- The bottom tier, up to z 17, of a robot's 60 mm cube body with edges chamfered 6 and corners cut. Datum: centre of the cube's underside, front -y, mm.
- Above: a band of the same outline with 1.6 walls, to be lined up. Side pockets 30 x 9 x 1.5, sill z 11.2, cross the seam.
- Below: a deck at z -1.2 with pegs 2.4 x 2.4 at (17.5, -17), (-17.5, 8.5), and 2.2 x 8 screws through its 2.4 thickness at (-17.5, -17), (17.5, 8.5). Other screw tips may rise 0.9 at (±11.6, 14.5).
- Roller 13 x 4, axis y -26.5, z -6.5. Tyres 12.5 across from x ±23.6, axis y 20.5, z -6.75.
- Two cells 13 x 43 along x, axes y -1 and 18, z 8.3, on 1 mm tape. Their clip, 24 long, sits at (0, 8.5, 12.1) under a 2.2 x 8 screw.
- Four 0.8 leads with 4.25 x 3.2 plugs rise at (0, -12).
- 50 N from above, indoors; 30 a year.

At room temperature PLA is stiff enough, and a filament print needs no mould. The piece prints standing on a plinth 1.2 mm deep that rests on the deck; its sloping edge keeps clear of the tyres. With the plinth the floor is 1.6 mm thick.

Blind bosses take the pegs in 2.7 mm holes and the screws in 1.8 mm pilots. A notch in the plinth clears the roller, and a pad inside restores the 1.6 mm floor above it.

Saddles of 7.5 mm radius leave 1 mm for the tape under each cell. End stops leave 0.3 mm at each end. A ribbed post between the cells carries the clip, so its screw does not squeeze them.

The leads pass a 7 mm hole, and 0.8 mm slits beside it grip them. Four corner lips, 3 mm high with a 0.3 mm gap, line up the band. Behind each pocket a 1.2 mm pad keeps 1.3 mm of wall, where only 0.1 would be left.

The part in CadQuery (millimetres):

```python
"""Base."""

import math
import cadquery as cq

CUBE = 60
CHAMFER = 6
CORNER_CUT = 4
BASE_H = 17
WALL = 1.6  # four beads
HALF = CUBE / 2
INSIDE = HALF - WALL
PLINTH_H = 1.2
PLINTH_LEDGE = 0.1
PLINTH_SLOPE = 54
FLOOR = WALL - PLINTH_H
POCKET_W, POCKET_H, POCKET_DEEP = 30, 9, 1.5
POCKET_SILL = 11.2
PAD_T, PAD_MARGIN = 1.2, 2.5  # thickens the wall behind each pocket
LIP_T, LIP_H, LIP_GAP, LIP_FROM = 1.2, 3, 0.3, 19  # corner lips that locate the tiers
LEAD_IN = 0.4
FRAME_T = 2.4
DECK_FRONT = -22
JAW_X = 11.6
CLAMP_Y = 14.5
CLAMP_SLIT = 1.2
PEG_HOLE = 2.7
PEG_H = 2.4
BOSS_D = 5.2
WIRE_HOLE_D = 7
WIRE_HOLE_Y = -12
WIRE_GRIP_X = 5
ROLLER_D = 13
ROLLER_W = 4
ROLLER_PLAY = 0.4
ROLLER_SLOT = ROLLER_W + 2 * ROLLER_PLAY
CELL_D = 13
CELL_L = 40
GUARD_L = 3
CELL_MID, CELL_PITCH = 8.5, 19
CELL_YS = (CELL_MID - CELL_PITCH / 2, CELL_MID + CELL_PITCH / 2)
CELL_X = -(CELL_L + GUARD_L) / 2
TAPE_T = 1
SADDLE_L, SADDLE_W, SADDLE_H = 28, 31, 2
CELL_Z = FLOOR + 0.4 + TAPE_T + CELL_D / 2
CLIP_L = 24
CLIP_Z = CELL_Z + 3.8  # its seat on the base, which keeps the screw's force off the cells
SCREW_L = 8
SCREW_HOLE, SCREW_PILOT, SCREW_DEEP = 2.4, 1.8, 7.8
FINE_WIRE = 0.8
FIXING_X, FIXING_FRONT = 17.5, -17
PEGS = ((FIXING_X, FIXING_FRONT), (-FIXING_X, CELL_MID))
FRAME_SCREWS = [(-x, y) for x, y in PEGS]
FRAME_BORES = ((PEGS, PEG_HOLE, PEG_H + 0.6), (FRAME_SCREWS, SCREW_PILOT, SCREW_L - FRAME_T + 0.8))  # places, diameter, depth
SIDES = (1, -1)
UP = (True, True, False)


def octagon(half, diagonal):
    """The corners of a square whose corners are cut where |x| + |y| reaches the diagonal."""
    short = diagonal - half
    return [(half, -short), (half, short), (short, half), (-short, half), (-half, short), (-half, -short), (-short, -half), (short, -half)]


def plan(inset):
    """The band's outline, moved in by the inset."""
    return octagon(HALF - inset, CUBE - CHAMFER - inset * math.sqrt(2))


def faceted_cube(inset=0, bottom=0):
    """The cube up to the base's seam, with its edges chamfered and its corners cut, all moved in by the inset."""
    reach = {2: CUBE - CHAMFER, 3: 3 * HALF - 2 * CHAMFER - CORNER_CUT}
    cube = cq.Workplane(origin=(0, 0, bottom)).box(CUBE - 2 * inset, CUBE - 2 * inset, BASE_H - bottom, centered=UP)
    for way in [(x, y, z) for x in (-1, 0, 1) for y in (-1, 0, 1) for z in (-1, 0)]:
        count = sum(map(abs, way))
        if count in reach:
            out = cq.Vector(*way).normalized()
            facet = cq.Plane(cq.Vector(0, 0, HALF) + out * (reach[count] / math.sqrt(count) - inset), normal=out)
            cube = cube.cut(cq.Workplane(facet).box(2 * CUBE, 2 * CUBE, CUBE, centered=UP))
    return cube


def shell():
    """The hollow base, with its plinth and the finger pockets in its sides."""
    outside = faceted_cube()
    plinth = (
        cq.Workplane()
        .polyline(octagon(HALF - CHAMFER - PLINTH_LEDGE, CUBE - 2 * CHAMFER - CORNER_CUT - PLINTH_LEDGE * math.sqrt(2)))
        .close()
        .extrude(-PLINTH_H, taper=PLINTH_SLOPE)
    )
    pad = (
        cq.Workplane("YZ", origin=(INSIDE, 0, POCKET_SILL + POCKET_H / 2))
        .rect(POCKET_W + 2 * PAD_MARGIN, POCKET_H + 2 * PAD_MARGIN)
        .extrude(-PAD_T, taper=45)
        .intersect(outside)
    )
    pockets = (
        cq.Workplane(origin=(0, 0, POCKET_SILL))
        .pushPoints([(side * (HALF - POCKET_DEEP / 2), 0) for side in SIDES])
        .box(POCKET_DEEP, POCKET_W, BASE_H - POCKET_SILL, centered=UP)
    )
    return outside.union(plinth).cut(faceted_cube(WALL, FLOOR)).union(pad).union(pad.mirror("YZ")).cut(pockets)


def corner_lips():
    """Four lips that grow out of the corner facets and reach up past the seam, into the band."""
    face, back = WALL + LIP_GAP, WALL + LIP_GAP + LIP_T
    top = (
        cq.Workplane(origin=(0, 0, BASE_H))
        .polyline(plan(face))
        .close()
        .extrude(LIP_H)
        .faces(">Z")
        .edges()
        .chamfer(LEAD_IN)
    )
    return (
        faceted_cube(WALL / 2)
        .union(top)
        .cut(cq.Workplane().polyline(plan(back)).close().extrude(CUBE))
        .cut(cq.Workplane().box(2 * LIP_FROM, CUBE, CUBE))
        .cut(cq.Workplane().box(CUBE, 2 * LIP_FROM, CUBE))
    )


seat = CELL_D / 2 + TAPE_T
floor = cq.Workplane(origin=(0, 0, FLOOR))
underside = cq.Workplane("YX", origin=(0, 0, -PLINTH_H))  # faces down, with y before x

base = shell().union(corner_lips())

# Saddles and end stops for the cells
base = (
    base.union(floor.pushPoints([(0, CELL_MID)]).box(SADDLE_L, SADDLE_W, SADDLE_H, centered=UP))
    .cut(cq.Workplane("YZ").pushPoints([(y, CELL_Z) for y in CELL_YS]).circle(seat).extrude(SADDLE_L / 2, both=True))
    .union(
        floor.pushPoints([(side * (CELL_X - LIP_GAP - LIP_T / 2), y) for side in SIDES for y in CELL_YS])
        .box(LIP_T, 4, 4, centered=UP)
    )
)

# The ribbed post for the cells' clip
base = (
    base.union(floor.pushPoints([(0, CELL_MID)]).box(CLIP_L, WALL, CLIP_Z - FLOOR, centered=UP))
    .union(floor.pushPoints([(0, CELL_MID)]).circle(BOSS_D / 2).extrude(CLIP_Z - FLOOR))
    .copyWorkplane(cq.Workplane(origin=(0, 0, CLIP_Z)))
    .pushPoints([(0, CELL_MID)])
    .cskHole(SCREW_PILOT, SCREW_HOLE, 90, SCREW_DEEP)
)

# A notch in the plinth clears the roller, and a pad inside keeps the wall whole above it
base = (
    base.union(floor.pushPoints([(0, DECK_FRONT)]).box(ROLLER_SLOT + 2 * WALL, 2 * WALL, PLINTH_H, centered=UP))
    .cut(
        cq.Workplane(origin=(0, DECK_FRONT - ROLLER_D / 2, -PLINTH_H))
        .box(ROLLER_SLOT, ROLLER_D, PLINTH_H, centered=UP)
    )
)

# Blind bosses for the frame's pegs and screws
for places, bore, depth in FRAME_BORES:
    base = (
        base.union(floor.pushPoints(places).circle(BOSS_D / 2).extrude(depth + 0.8))
        .copyWorkplane(underside)
        .pushPoints([(y, x) for x, y in places])
        .cskHole(bore, bore + 0.6, 90, depth)
    )

# Room for the tips of the clamp screws
base = (
    base.copyWorkplane(underside)
    .pushPoints([(CLAMP_Y, side * JAW_X) for side in SIDES])
    .hole(SCREW_HOLE, CLAMP_SLIT)
)

# Way for the motor leads and their plugs, chamfered at both mouths, with a slit to each side that grips a pair
base = (
    base.copyWorkplane(floor)
    .pushPoints([(0, WIRE_HOLE_Y)])
    .cskHole(WIRE_HOLE_D, WIRE_HOLE_D + 2 * LEAD_IN, 90, WALL)
    .copyWorkplane(underside)
    .pushPoints([(WIRE_HOLE_Y, 0)])
    .cskHole(WIRE_HOLE_D, WIRE_HOLE_D + 2 * LEAD_IN, 90, WALL)
    .cut(
        cq.Workplane(origin=(0, WIRE_HOLE_Y, -PLINTH_H))
        .box(2 * (WIRE_GRIP_X + 1.5 * FINE_WIRE), FINE_WIRE, WALL, centered=UP)
    )
)

result = base
```
